- Holds a stereo pair of cameras on top of a pan-tilt head, on a mast.
- Datum: centre of the head's platform; x forward, z up.
- Platform: 50 mm long, 60 mm wide, with two M4 threads at x 8, y ±14.
- Cameras: 29 mm cubes of 140 g with long lenses. Each stands on two M3 threads, 6 mm deep, 16 mm apart along its line of sight.
- The cameras stand 150 mm apart and look 30° down when the platform is level.
- Their cables leave to the rear.
- Motion: tilts by ±60° at up to 60°/s. The motors are small, so weight counts.
- One a year, used in a sand yard.

The bar has to grow from a foot 72 mm wide to two seats 150 mm apart, tilted by 30°. Milled, that shape wastes most of a block; printed in PA12 powder it needs no tooling and no supports, and it is light.

Two wings flare from the foot, 6 mm thick, to a deck 184 mm wide and 8 mm thick. A notch between them is open to the rear and the top. It saves weight, and a key reaches both M4 screws straight down through it. A front wall 8 to 9 mm thick ties the wings together.

Each camera has two 3.4 mm holes through the deck. Below them, 8 mm recesses let screw heads and washers in under the slope of the wings. An M3 x 12 screw then enters the camera by about 3.5 mm.

An upright brow, 8 mm thick and 30 mm high, stiffens the deck between the cameras.

CAD program (CadQuery, mm):

```python
"""Head camera bar. Two wings flare from the foot to the camera seats; a brow stands between the cameras."""

import cadquery as cq

BASELINE, CAMERA_W, CAMERA_HOLES = 150, 29, [(-8, 0), (8, 0)]
HEAD_PITCH, BAR_SEAT, BAR_HOLES = 30, (24, 37), [(8, -14), (8, 14)]
BAR_FOOT, BAR_FOOT_T, BAR_DECK, BAR_DECK_T = (-20, 28, 36), 6, (-32, 15, 92), 8
BAR_NOTCH = ((-30, 18, 22), (-42, 6, 58))  # between the wings and open to the rear: at the foot and at the deck
BAR_BROW_T, BAR_BROW_H = 8, 30

HEAD_SEAT = cq.Location((BAR_SEAT[0], 0, BAR_SEAT[1]), (0, 1, 0), HEAD_PITCH)


def flare(*sections):
    """Lofts between rectangles; each is (plane, (back, front, half the width))."""
    wires = [
        cq.Wire.makePolygon(
            [on.toWorldCoords(p) for p in ((back, -half, 0), (front, -half, 0), (front, half, 0), (back, half, 0))],
            close=True,
        )
        for on, (back, front, half) in sections
    ]
    return cq.Workplane(obj=cq.Solid.makeLoft(wires, True))


def slab(on, section, t):
    back, front, half = section
    return cq.Workplane(on).center((back + front) / 2, 0).rect(front - back, 2 * half).extrude(-t)


seat, floor = cq.Plane(HEAD_SEAT), cq.Plane.XY(origin=(0, 0, BAR_FOOT_T))
deck_underside = cq.Plane(seat.toWorldCoords((0, 0, -BAR_DECK_T)), seat.xDir, seat.zDir)
front, between = BAR_DECK[1], (BASELINE - CAMERA_W) / 2 - 1
screws = [(x, s * BASELINE / 2) for x, _ in CAMERA_HOLES for s in (-1, 1)]

brow = (
    cq.Workplane(seat)
    .center(front - BAR_BROW_T / 2, 0)
    .placeSketch(cq.Sketch().rect(BAR_BROW_T, 2 * between).vertices().fillet(2))
    .extrude(BAR_BROW_H)
)

result = (
    flare((floor, BAR_FOOT), (deck_underside, BAR_DECK))
    .union(slab(floor, BAR_FOOT, BAR_FOOT_T))
    .union(slab(seat, BAR_DECK, BAR_DECK_T))
    .union(brow)
    .cut(flare(*zip((floor, seat), BAR_NOTCH)))
    .cut(cq.Workplane(seat).pushPoints(screws).circle(3.4 / 2).extrude(-BAR_DECK_T))
    .cut(cq.Workplane(deck_underside).pushPoints(screws).circle(8 / 2).extrude(-2 * BAR_DECK_T))
    .cut(cq.Workplane("XY").pushPoints(BAR_HOLES).circle(4.5 / 2).extrude(BAR_FOOT_T))
)
```
